This is the white front half of a guide robot's body, above its skirt; 100 are needed a year, for indoor use with daily wiping and luggage knocks. With the origin on the floor at the robot's middle, it meets the rear half in the upright plane across the middle, round wheel covers of 158 mm radius centred 130 mm high and 311 mm to each side, and grey shoulders along a slanted line from 118 mm ahead and 1,080 mm high to 28 mm ahead and 1,168 mm high; a screen bezel, 368 mm wide and about 725 mm long, lies in a plane that leans back 15° through a point 94 mm ahead and 1,111 mm high, and reaches along it from 61 mm above that point to 665 mm below. It encloses a deck 464 mm wide that reaches 273 mm ahead at 335 mm height, and a plate 354 mm wide at 1,120 mm, leaves a laser scanner free from 184 to 226 mm high wherever it is more than 143 mm ahead, holds two 14 mm sensors 24 mm apart at 418 mm height, and stays within 350 mm of the middle. Two bonded lugs fix it to the deck and two to the plate. Between these, a 12.7 mm thick aluminium rib stands behind the seam on each side, and two bonded clips hold the shell's edge to it.

A skin nearly a metre high, in small numbers, calls for a cheap tool. I vacuum form it from 6 mm ABS sheet and paint it. The skin and the mould's two ends come to about 1 m² over an open side of 0.48 m², so the sheet thins to about 3 mm on average, and to less at the corners. ABS also lets its fixing lugs be bonded on with solvent.

The seam lies where the body is widest, so the shell draws straight off its mould. At 420 mm height, for example, it widens from about 215 mm at the corner to 270 mm at the seam. At the wheels the sides swell out and are cut flat at 311 mm, flush with the covers' backs.

All openings are routed after forming. The bezel's has 1 mm of gap all round and is cut square to the leaning screen. The scanner's slot is cut up to 229 mm, which leaves room for a 3 mm ceiling plate above the free view. Its upper rear corners keep a 14 mm radius, which reaches 5 mm into the free space at 226 mm height. It begins at 215 mm, where the scanner's window ends, so the laser still passes. But the space is not free as asked: these corners must be routed to a 3 mm radius instead, which begins at 226 mm. Two 14 mm holes take the sensors.

The bezel's opening leaves little but two flanks higher up. They depend on the frame behind the seam for stiffness.

The part in build123d (millimetres):

```python
"""Front shell."""

import math
from bisect import bisect
from functools import cache
from itertools import accumulate
from build123d import *

WALL = 3  # of all formed shells
SEAM = 1
BOND = 0.15  # glue line
SKIRT_Z, SLOT_FLOOR_Z, SLOT_CEILING_Z, SLOT_BACK_Y, SLOT_R, BODY_TOP_Z = 26, 184, 226, -143, 14, 1168
COVER_X = 311
COVER_Z = 130
COVER_R = 158
FLARE = 56  # the side's swell toward a wheel cover falls to 37% at this distance from the cover's rim
SIDE_ROWS = [(-10, 235), (26, 245), (75, 254), (135, 260), (230, 265), (330, 270), (420, 267), (500, 259), (625, 246), (780, 230), (1000, 208), (1170, 188), (1210, 184)]
SKIRT_ROWS = [(-10, 308, 244, 186, 104), (26, 308, 264, 206, 92), (50, 308, 274, 215, 68), (75, 307, 278, 219, 51), (135, 307, 277, 218, 40),
              (184, 304, 270, 215, 30), (230, 302, 266, 215, 26), (330, 298, 262, 215, 26)]
FRONT_ROWS = SKIRT_ROWS + [(420, 293, 256, 213, 26), (470, 288, 249, 211, 26), (550, 272, 235, 207, 26), (625, 257, 223, 204, 25), (700, 243, 213, 201, 24),
                           (780, 227, 199, 199, 23), (860, 210, 183, 197, 22), (940, 191, 165, 195, 21), (1000, 172, 147, 193, 20), (1050, 152, 129, 189, 20),
                           (1090, 133, 111, 186, 21), (1130, 111, 92, 181, 26), (1155, 95, 80, 177, 34), (1170, 86, 73, 175, 38), (1210, 66, 58, 171, 38)]
REAR_ROWS = SKIRT_ROWS + [(420, 285, 263, 220, 40), (490, 270, 270, 223, 56), (550, 261, 261, 222, 60), (800, 223.5, 223.5, 206, 52), (1040, 187.5, 187.5, 188, 40),
                          (1080, 181.5, 181.5, 185, 40), (1130, 172, 172, 179, 48), (1170, 160, 160, 172, 66), (1210, 144, 144, 164, 70)]
HORN_FOOT, HORN_TIP = (-118, 1080), (-28, BODY_TOP_Z)  # (y, z): the slanted seam between the white side and the grey shoulder
SONAR_PITCH = 24
SONAR_LOW_Z = 135
SONAR_HIGH_Z = 418
SONAR_HOLE = 14
SCREEN_LEAN = 15
SCREEN = Plane(origin=(0, -94, 1111), x_dir=(1, 0, 0), z_dir=(0, -math.cos(math.radians(SCREEN_LEAN)), math.sin(math.radians(SCREEN_LEAN))))
BEZEL_CORNERS = [(167, 61, 52), (186, -160, 2000), (176, -562, 150), (104, -659, 110), (0, -667, 550)]  # x, v, radius
FRONT = -1
ON = (Align.CENTER, Align.CENTER, Align.MIN)


def ease(t):
    t = min(max(t, 0), 1)
    return t * t * (3 - 2 * t)


def steps(first, last, count):
    return [first + (last - first) * k / count for k in range(count + 1)]


def solve(function, low, high):
    """Where a rising function passes zero."""
    for _ in range(40):
        low, high = (low, middle) if function(middle := (low + high) / 2) > 0 else (middle, high)
    return low


def between(rows, at):
    """A row's sizes anywhere between the given rows, on curves that never overshoot them."""
    k = min(max(bisect([row[0] for row in rows], at) - 1, 0), len(rows) - 2)
    span = rows[k + 1][0] - rows[k][0]
    t = (at - rows[k][0]) / span
    sizes = []
    for i in range(1, len(rows[0])):
        before, rate, after = ((rows[j + 1][i] - rows[j][i]) / (rows[j + 1][0] - rows[j][0]) for j in (max(k - 1, 0), k, min(k + 1, len(rows) - 2)))
        start, end = (2 * rate * other / (rate + other) if rate * other > 0 else 0 for other in (before, after))
        sizes.append(rows[k][i] + span * (rate * t * t * (3 - 2 * t) + start * t * (1 - t) ** 2 + end * t * t * (t - 1)))
    return sizes


@cache
def skin_row(half, z):
    return *between(FRONT_ROWS if half == FRONT else REAR_ROWS, z), *between(SIDE_ROWS, z)


def skin_xy(half, z, u):
    """The outside at height z. u runs from the middle (0) over the face (to 1), round the corner (to 2) and along the side to the seam (3)."""
    deep, corner_y, corner_x, blend, wide = skin_row(half, z)
    face_end, side_start = corner_x - blend, corner_y - blend

    def face_y(x):
        return deep - (deep - corner_y) * (x / corner_x) ** 2

    def side_x(y):
        t = 1 - y / corner_y
        return corner_x + (wide - corner_x) * (0.35 * t + 0.65 * ease(t))

    if u <= 1:
        x, y = face_end * u, face_y(face_end * u)
    elif u <= 2:
        t = u - 1
        x = (1 - t) ** 2 * face_end + 2 * t * (1 - t) * corner_x + t * t * side_x(side_start)
        y = (1 - t) ** 2 * face_y(face_end) + 2 * t * (1 - t) * corner_y + t * t * side_start
    else:
        y = side_start * (3 - u)
        x = side_x(y)
    off_cover = math.hypot(y, z - COVER_Z) - COVER_R
    swell = math.exp(-off_cover / FLARE) if off_cover > 0 else 1.4 - 0.4 * math.exp(off_cover / FLARE / 0.4)
    return x * (1 + (COVER_X / side_x(y) - 1) * swell), half * y


def skin_normal(half, z, u):
    (x0, y0), (x1, y1), (x2, y2), (x3, y3) = (skin_xy(half, *at) for at in ((z, u - 0.002), (z, u + 0.002), (z - 0.5, u), (z + 0.5, u)))
    return Vector(x1 - x0, y1 - y0, 0).cross(Vector(x3 - x2, y3 - y2, 1)).normalized() * -half


def skin_point(half, z, u, depth=0):
    """The point at height z that lies so deep under the outside."""
    point = Vector(*skin_xy(half, z, u), z)
    if not depth:
        return point
    n = skin_normal(half, z, u)
    return point - Vector(n.X, n.Y, 0) * (depth / (1 - n.Z ** 2))


def skin_u(half, z, x):
    return solve(lambda u: skin_xy(half, z, u)[0] - abs(x), 0, 3)


def on_skin(half, z, x):
    """A plane on the outside at x and z, facing out, its own x level."""
    u, flip = skin_u(half, z, x), -1 if x < 0 else 1
    point, n = skin_point(half, z, u), skin_normal(half, z, u)
    return Plane((flip * point.X, point.Y, z), x_dir=(-n.Y, flip * n.X, 0), z_dir=(flip * n.X, n.Y, n.Z))


def skin_points(half, z, depth, count=30):
    """Points at even steps from the middle to the seam."""
    fine = steps(0, 3, 300)
    flat = [skin_xy(half, z, u) for u in fine]
    run = [0, *accumulate(math.dist(a, b) for a, b in zip(flat, flat[1:]))]
    spots = [(min(bisect(run, s) - 1, len(run) - 2), s) for s in steps(0, run[-1], count)]
    return [skin_point(half, z, fine[k] + (fine[1] - fine[0]) * (s - run[k]) / (run[k + 1] - run[k]), depth) for k, s in spots]


def curve(points):
    return Edge.make_spline(points, parameters=list(range(len(points))))


def skin_curve(half, z, depth):
    points = skin_points(half, z, depth)
    return curve([Vector(-p.X, p.Y, z) for p in points[:0:-1]] + points)


def band(outer, inner):
    """A wall's section between two curves that run the same way."""
    return Wire([outer, Edge.make_line(outer @ 1, inner @ 1), inner, Edge.make_line(inner @ 0, outer @ 0)])


SKIRT_LEVELS = steps(-6, 218, 14)
BODY_LEVELS = [*accumulate([150] + [min(12 * 1.07 ** k, 32) for k in range(39)])]


@cache
def shell_blank(half, skirt):
    """A half shell as formed, cut to its height and at the wheel covers."""
    levels = SKIRT_LEVELS if skirt else BODY_LEVELS
    low, high = (SKIRT_Z, SLOT_FLOOR_Z - (WALL + BOND if half == FRONT else SEAM)) if skirt else (SLOT_FLOOR_Z, BODY_TOP_Z)
    with BuildPart() as blank:
        add(Solid.make_loft([band(skin_curve(half, z, 0), skin_curve(half, z, WALL)) for z in levels]))
        with Locations((0, half * (400 + SEAM / 2), low)):
            Box(2 * COVER_X - (2 * SEAM if skirt and half == FRONT else 0), 800, high - low, align=ON, mode=Mode.INTERSECT)  # the front skirt is the robot's bumper, and slides between the covers
    return blank.part


def rounded_outline(corners):
    """A face from corners (x, y, radius)."""
    with BuildSketch() as outline:
        Polygon(*[c[:2] for c in corners], align=None)
        for x, y, radius in corners:
            if radius:
                fillet(outline.vertices().sort_by_distance((x, y, 0))[0], radius)
    face = outline.face()
    return face if face.normal_at().Z > 0 else -face


def both_sides(corners):
    """The corners of an outline's right half, and their mirror images."""
    return corners + [(-x, *rest) for x, *rest in corners[::-1] if x]


def prism(face, plane, start, end):
    return Solid.extrude(plane.offset(start) * face, plane.z_dir * (end - start))


LOW_SONARS, HIGH_SONARS = ([on_skin(FRONT, z, side * SONAR_PITCH / 2) for side in (1, -1)] for z in (SONAR_LOW_Z, SONAR_HIGH_Z))


def bezel_outline(grown=0):
    outline = rounded_outline(both_sides(BEZEL_CORNERS))
    return Face(outline.outer_wire().offset_2d(grown)) if grown else outline


def above_horns(lift=0):
    """What lies above the slanted seam of the shoulders, as an outline in y and z."""
    (y0, z0), (y1, z1) = HORN_FOOT, HORN_TIP
    return rounded_outline([(y0 - (y1 - y0), z0 - (z1 - z0) + lift, 0), (y1, z1 + lift, 0), (250, z1 + lift, 0), (250, 1400, 0), (y0 - (y1 - y0), 1400, 0)])


def slot_outline():
    """The lidar slot in y and z, with room for its ceiling."""
    top = SLOT_CEILING_Z + WALL + BOND
    return rounded_outline([(SLOT_BACK_Y, top, SLOT_R), (SLOT_BACK_Y - 200, top, 0), (SLOT_BACK_Y - 200, top - 100, 0), (SLOT_BACK_Y, top - 100, 0)])


with BuildPart() as shell:
    add(shell_blank(FRONT, False))
    add(prism(bezel_outline(SEAM), SCREEN, -25, 90), mode=Mode.SUBTRACT)
    add(prism(above_horns(), Plane.YZ, -250, 250), mode=Mode.SUBTRACT)
    add(prism(slot_outline(), Plane.YZ, -350, 350), mode=Mode.SUBTRACT)
    with Locations(*HIGH_SONARS):
        Cylinder(SONAR_HOLE / 2, 20, mode=Mode.SUBTRACT)

result = shell.part
```
